A reel's aluminium drag lever needs something to turn on and click against. Datum: the side plate's outer face, z = 0, outward.

- Pivot on the plate: Ø24.4 mm to z 6.5, with four flats, 22.4 mm across, from z 5.0 up. The piece must neither turn nor come off.
- Thrust washer, Ø21 × 1 mm, lies on the pivot's end and needs centring.
- Lever: hub starts at z 4.5; bore 27.1 mm, 3.6 mm deep.
- Detent pin in the lever: round nose of 1.1 mm radius, pointing inward at z 2.5, pressed with 15 N. Its tip works between 13.3 and 14.3 mm radius, and it arrives from above with the lever.

The lever swings from 78° behind upright to 47° ahead. Clicks every 7.5° from either end; a stronger one at 7° ahead, with none within 10° of it. Salt water, no regular greasing. 3,000 a year.

Aluminium on aluminium would gall in salt water without grease, so the ring is acetal, turned, with milled notches. It needs no coating.

The bore is 24.32 mm, a light press on the pivot, and a socket 22.5 mm across fits over the four flats and keeps the ring from turning. Above the pivot the bore narrows to 21.2 mm and centres the thrust washer.

Outside there are two steps. The lever turns on a 26.92 mm journal. Below it a 28 mm band carries the notches, and the chamfer between them lifts the detent pin into place as the lever goes on.

The journal's size allows for the press: the pivot stretches the bore by 0.08 mm, and the outside grows by nearly as much, which leaves 0.05 mm of play a side in the lever. A 27 mm journal would have that play only while the ring is loose. Pressed on, it would keep about 0.01 mm a side, which turning tolerances can use up.

Sixteen notches, 0.17 mm deep, are cut with a 2.381 mm cutter, just wider than the pin's nose. The strong one is cut 0.45 mm deep with a 3.175 mm cutter, and still leaves 1.4 mm of wall.

The model, in CadQuery:

```python
"""Lever ring. The side plate's outer face, z = 0 in the brief, is at z = 19.5 here."""

from math import cos, radians, sin
import cadquery as cq


def polar(r, angle):
    return r * cos(radians(angle)), r * sin(radians(angle))


FACE = 19.5
PIVOT_R = 12.2
PIVOT_TOP = 26
PIVOT_FLATS = (22.4, 24.5)
FREE = 78
FULL = -47
STRIKE = -7
HUB_Z = 24
RING_R = 14
RING_JOURNAL = 13.46  # the pivot swells it to 13.5
RING_TOP = 27.5
RING_BORE = PIVOT_R - 0.04
NOTCHES = [(2.381, 0.17, [FREE - 7.5 * k for k in range(11)] + [FULL + 7.5 * k for k in range(5)]), (3.175, 0.45, [STRIKE])]  # diameter, depth, lever angles


def notch_places(d, depth, angles):
    return [polar(RING_R - depth + d / 2, 90 + a) for a in angles]


def lever_ring_blank():
    band, bore = HUB_Z - 0.3, RING_BORE
    return (
        cq.Workplane("XZ")
        .polyline([(bore, FACE), (RING_R, FACE), (RING_R, band - 0.5), (RING_JOURNAL, band), (RING_JOURNAL, RING_TOP - 0.3), (RING_JOURNAL - 0.3, RING_TOP),
                   (10.6, RING_TOP), (10.6, PIVOT_FLATS[1] + 0.1), (bore, PIVOT_FLATS[1] + 0.1)])  # the chamfers lead the detent in
        .close()
        .revolve(360, (0, 0, 0), (0, 1, 0))
    )


def ring_socket():
    across = PIVOT_FLATS[0] + 0.1
    height = PIVOT_TOP - PIVOT_FLATS[1]
    plane = cq.Workplane("XY", origin=(0, 0, PIVOT_FLATS[1] + 0.1))
    return plane.circle(RING_BORE).extrude(height).intersect(plane.rect(across, across).extrude(height))


result = lever_ring_blank().cut(ring_socket())
for notch in NOTCHES:
    for x, y in notch_places(*notch):
        result = result.cut(cq.Workplane("XY", origin=(x, y, FACE)).circle(notch[0] / 2).extrude(HUB_Z - FACE))
```
